Two of these close on household objects in a handheld gripper, from a sheet of paper to a 75 mm cup, and must not mark them. We need 600 a year, for left and right.

Datum: x = 0 is the plane where the finger mountings meet and closing stops; x runs outward, y rearward from the body front.

The root is clamped between two plates 25 mm apart, starting at y = -9.5 and up to 38.5 mm wide. M3 screws with 5 mm spacers, 25 long, cross it at (5, -13.5) and (33.5, -13.5). A pillar of 6.8 mm diameter stands behind the finger at (33.5, -45.5); outside the finger's back it widens to 10 mm. The tip must reach at least y = -110.

Each finger presses with 15 N, and with up to 59 N at a full squeeze; together they carry 0.5 kg. Thin work must be gripped although the mountings stop at x = 0.

To wrap round a cup, the finger is a hollow wedge: a face of about 2 mm and a bowed back, tied by 15 slanted ribs. It reaches y = -123. TPU bends and should not mark the object, which is to be tested.

Thin work needs preload, so the face is toed in by 3 mm between y = -53 and -85. The tips meet first and are sprung when the mountings stop. I expect about 8 N on paper, short of 15 N; this and the full squeeze are to be tested.

At 600 a year it is moulded in a two-plate tool without slides. The outside has 1 degree of draft. Blades 15 and 10 mm long form the cells from both sides, so ribs are 0.8 mm at the edges and thicker inside. Cores keep the root from becoming a thick lump.

One shape serves both sides: the left finger is turned over, so the drafted faces lean the same way and meet over their full height.

The tapered screw holes grip the spacers at their waist, and a notch in the back takes the pillar.

CAD program (CadQuery, mm):

```python
"""Finger. Fin-ray wedge: a thin face and a bowed back, tied by slanted ribs. Its origin is at half height.
The left one is turned over, so the two drafted faces lean the same way and meet over their whole height."""

import math
import cadquery as cq

FINGER_H = 25
MOUNT_OUT = 38.5
ROOT_Y, TIP_Y, TIP_W = -9.5, -123, 3.2
EAR = (33.5, -45.5)
KEY_R, KEY_BITE = 3.4, 0.4  # the pillar presses into a notch in the finger's back
ROOT_SCREW_Y = -13.5
CORE_W, ROOT_CORE_L, BACK_CORE = 3, 19, [(33.8, -20), (32.4, -37)]  # cored out between the plates
ROOT_SCREWS = [(5, ROOT_SCREW_Y), (EAR[0], ROOT_SCREW_Y)]
SPACER_MOUTH = 5.4
TOE, TOE_FROM, TOE_TO, TOE_BLEND = 3, -53, -85, 300
BACK = [(TIP_W - TOE, TIP_Y), (28, -68), (MOUNT_OUT, ROOT_Y)]  # tip, crown, root
FACE_T, RIB_T, CELL_R, SKIN_R = 2, 0.8, 0.7, 0.8
SKIN_DRAFT, BLADE_DRAFT, LONG_BLADE = 1, 2, 15  # the shop prints no TPU, so the fingers are moulded
HOLLOW = [(30, -17.5), (19.5, -76), (FACE_T - TOE, -119)]  # inside of the finger's back: root, middle, tip
RIBS = [(-23, 4), (-26.5, 7), (-30, 10), (-33.5, 13), (-37, 16), (-41, 20), (-46, 24), (-51, 28), (-56, 33),
        (-62, 37), (-68, 41), (-75.5, 45), (-83.5, 49), (-94, 54), (-106, 58)]  # y where the rib crosses x = FACE_T, slant in degrees


def toe_blends(x):
    """Where the two blends of the face line start and end, from the root toward the tip."""
    turn = math.atan2(TOE, TOE_FROM - TOE_TO)
    reach = TOE_BLEND * math.tan(turn / 2)
    dx, dy = reach * math.sin(turn), reach * math.cos(turn)
    return [(x, TOE_FROM + reach), (x - dx, TOE_FROM - dy), (x - TOE + dx, TOE_TO + dy), (x - TOE, TOE_TO - reach)]


def face_line(x, start, end):
    """The gripping face, or a line x behind it, from the root toward the tip."""
    a, b, c, d = toe_blends(x)
    return (
        cq.Workplane("XY")
        .moveTo(x, start)
        .lineTo(*a)
        .tangentArcPoint(b, relative=False)
        .lineTo(*c)
        .tangentArcPoint(d, relative=False)
        .lineTo(x - TOE, end)
    )


def finger_cells():
    hollow = face_line(FACE_T, HOLLOW[0][1], HOLLOW[-1][1]).threePointArc(HOLLOW[1], HOLLOW[0]).close()
    blends = [cq.Vector(x, y, 0) for x, y in toe_blends(FACE_T)]
    (x1, y1), (x2, y2) = BACK_CORE
    return (
        cq.Sketch()
        .face(hollow.val())
        .push([cq.Location((FACE_T, y, 0), (0, 0, 1), -slant) for y, slant in RIBS])
        .rect(2 * MOUNT_OUT, RIB_T, mode="s")
        .reset()
        .vertices()
        .filter(lambda v: all((v.Center() - b).Length > 0.01 for b in blends))
        .fillet(CELL_R)
        .reset()
        .push([(MOUNT_OUT / 2, ROOT_SCREW_Y)])
        .slot(ROOT_CORE_L - CORE_W, CORE_W)
        .reset()
        .push([((x1 + x2) / 2, (y1 + y2) / 2)])
        .slot(math.hypot(x2 - x1, y2 - y1), CORE_W, angle=math.degrees(math.atan2(y1 - y2, x1 - x2)))
        .reset()
        .push(ROOT_SCREWS)
        .circle(SPACER_MOUTH / 2)
        .reset()
    )


lean, short_blade = FINGER_H / 2 * math.tan(math.radians(SKIN_DRAFT)), FINGER_H - LONG_BLADE
short_draft = math.degrees(math.atan(LONG_BLADE / short_blade * math.tan(math.radians(BLADE_DRAFT))))

outline = face_line(-lean, ROOT_Y, TIP_Y).lineTo(*BACK[0]).threePointArc(BACK[1], BACK[2]).close()
plan = (
    cq.Sketch()
    .face(outline.val())
    .vertices(">Y or <Y")
    .fillet(SKIN_R)
    .reset()
    .push([EAR])
    .circle(KEY_R - KEY_BITE, mode="s")
    .reset()
    .vertices()
    .filter(lambda v: (v.Center() - cq.Vector(*EAR, 0)).Length < KEY_R)
    .fillet(SKIN_R)
    .reset()
)
cells = finger_cells()


def drafted(sketch, height, draft):
    """A sketch raised from the finger's underside, narrowing upward."""
    return cq.Workplane("XY", origin=(0, 0, -FINGER_H / 2)).placeSketch(sketch).extrude(height, taper=draft)


result = (
    drafted(plan, FINGER_H, SKIN_DRAFT)
    .mirror("XY")
    .cut(drafted(cells, LONG_BLADE, BLADE_DRAFT))
    .cut(drafted(cells, short_blade, short_draft).mirror("XY"))
)
```
